- Floor of a 114 kg benchtop liquid-handling cabinet; 120 a year.
- Origin: centre of the floor's underside, x across, y to the rear.
- Two side frames stand on it, with outer faces at x ±358 and a depth of y ±182.5. Their lower flanges reach 42 mm inward.
- M10 bolts or foot studs pass floor and frames at x ±332, y ±150; M4 screws at x ±332, y 0.
- An upright plate in front and a cover behind bear at y ±182.5. Each takes M4 screws at x ±140, 20 mm up.
- It carries a 1 kg power supply (M4 at x −245 and −95, y −5.5 and 44.5) and a 2 kg optical unit (M4 at x 56 and 264, y 0.5 and 118.5).
- The mains earth is bolted on at x −210, y 131.5, M4.
- Salt solution may drip on it.

The floor has to tie two frames, a front plate and a rear cover together, and give the mains earth a bare metal face. I take 4 mm stainless 304, cut on the laser and folded. It needs no paint, so a toothed washer bites straight into it, and dripping salt does little harm.

The front and rear edges turn up into 30 mm lips. They stiffen the floor between the frames and give the plate and cover something to screw to. Four millimetres hold nearly six turns of M4, so the lips are tapped directly, after bending, which keeps the threads true to height.

The lips are 620 mm long. They end at x ±310, 6 mm short of the frames' lower flanges. Beyond them the floor runs on flat to 716 mm, under both frames, so the M10 bolts clamp floor and frame together through 11 mm holes and the weight goes straight into the rear feet and the bars that carry the front ones.

The part in build123d (millimetres):

```python
"""Base."""

from build123d import *

CLEAR = {2.5: 2.9, 3: 3.4, 4: 4.5, 5: 5.5, 6: 6.6, 10: 11}
WIDTH = 720
BOTTOM = 25
REAR = 445
PLATE, PLATE_T = 70, 8  # mounting plate
SEAM = PLATE + PLATE_T  # where the shell meets the covers
COVER_T, FRAME_T, FRAME_R = 2, 4, 5  # covers, base and rack post are too large to tumble: their cut edges are to be broken 0.3 by hand, and are drawn square
FRAME_Y = (SEAM, REAR - COVER_T)
FRAME_DEPTH = FRAME_Y[1] - FRAME_Y[0]
MID_X = WIDTH / 2
MID_Y = sum(FRAME_Y) / 2
SHELF_X = 28
END_Y = [MID_Y - 150, MID_Y + 150]  # feet and top cover screws
BASE_LIP, BASE_LIP_LENGTH = 30, 620
BASE_SCREWS_X, BASE_SCREWS_Z = [MID_X - 140, MID_X + 140], BOTTOM + 20
OPTICS_AT = (520, 320)
TUB_L = 220
TUB_W = 130
TUB_SCREWS = [(x * (TUB_L - 12) / 2, y * (TUB_W - 12) / 2) for x in (-1, 1) for y in (-1, 1)]
SUPPLY_AT = (190, 280)
SUPPLY_SCREWS = [(x, y) for x in (-75, 75) for y in (-25, 25)]
EARTH_AT = (150, 392)
UP, DOWN = (Align.CENTER, Align.CENTER, Align.MIN), (Align.CENTER, Align.CENTER, Align.MAX)
Y = Vector(0, 1, 0)


def facing(origin, normal, across=None):
    """A place whose z points along the normal."""
    return Location(Plane(origin=origin, x_dir=across, z_dir=normal))


def drilled(d, depth):
    Cylinder(d / 2, depth, align=DOWN, mode=Mode.SUBTRACT)


def rounded(plane, corners):
    """A sketch from (x, y, radius) corners."""
    with BuildSketch(plane) as shape:
        Polygon(*[c[:2] for c in corners], align=None)
        for x, y, r in corners:
            if r:
                fillet(shape.vertices().sort_by_distance((x, y, 0))[0], r)
    return shape.sketch


def beside(points, gap):
    """The line that runs so far to the left of an open line."""
    ways = [(Vector(b) - Vector(a)).normalized() for a, b in zip(points, points[1:])]
    left = [Vector(-w.Y, w.X) for w in ways]
    shifts = [left[0], *((a + b) / (1 + a.dot(b)) for a, b in zip(left, left[1:])), left[-1]]
    return [(p[0] + s.X * gap, p[1] + s.Y * gap) for p, s in zip(points, shifts)]


def folded(plane, points, t, r):
    """The section of bent sheet that lies to the left of the line."""
    turns = [(Vector(b) - Vector(a)).cross(Vector(c) - Vector(b)).Z > 0 for a, b, c in zip(points, points[1:], points[2:])]
    near = [(*p, k) for p, k in zip(points, [0, *(r + t * left for left in turns), 0])]
    far = [(*p, k) for p, k in zip(beside(points, t), [0, *(r + t * (not left) for left in turns), 0])]
    return rounded(plane, near + far[::-1])


def channel(plane, width, first, second, t, r):
    """A web with an upturned flange at either end or at both."""
    return folded(plane, [(-width / 2, first)] * bool(first) + [(-width / 2, 0), (width / 2, 0)] + [(width / 2, second)] * bool(second), t, r)


def pierce(holes, t):
    """Round holes through sheet on z = 0, from {diameter: places}."""
    for d, places in holes.items():
        with Locations(*[(x, y, t) for x, y in places]):
            drilled(d, t)


def flange_holes(holes, t):
    for place, normal, d in holes:
        with Locations(facing(place, normal)):
            drilled(d, t)


def on_base(places, origin=(0, 0)):
    return [(origin[0] + x - MID_X, origin[1] + y - MID_Y) for x, y in places]


BASE_W = WIDTH - 2 * COVER_T
FEET = [(x, y) for x in (SHELF_X, WIDTH - SHELF_X) for y in END_Y]
BASE_BOLTS = [(x, MID_Y) for x in (SHELF_X, WIDTH - SHELF_X)]
BASE_HOLES = {CLEAR[10]: on_base(FEET), CLEAR[4]: on_base([*BASE_BOLTS, EARTH_AT]) + on_base(SUPPLY_SCREWS, SUPPLY_AT) + on_base(TUB_SCREWS, OPTICS_AT)}
BASE_LIP_TAPS = [((x - MID_X, s * FRAME_DEPTH / 2, BASE_SCREWS_Z - BOTTOM), Y * s, 4) for s in (-1, 1) for x in BASE_SCREWS_X]

with BuildPart() as base:
    Box(BASE_W, FRAME_DEPTH - 2 * (FRAME_T + FRAME_R), FRAME_T, align=UP)
    extrude(channel(Plane.YZ, FRAME_DEPTH, BASE_LIP, BASE_LIP, FRAME_T, FRAME_R), BASE_LIP_LENGTH / 2, both=True)
    pierce(BASE_HOLES, FRAME_T)
    flange_holes(BASE_LIP_TAPS, FRAME_T)

result = base.part
```
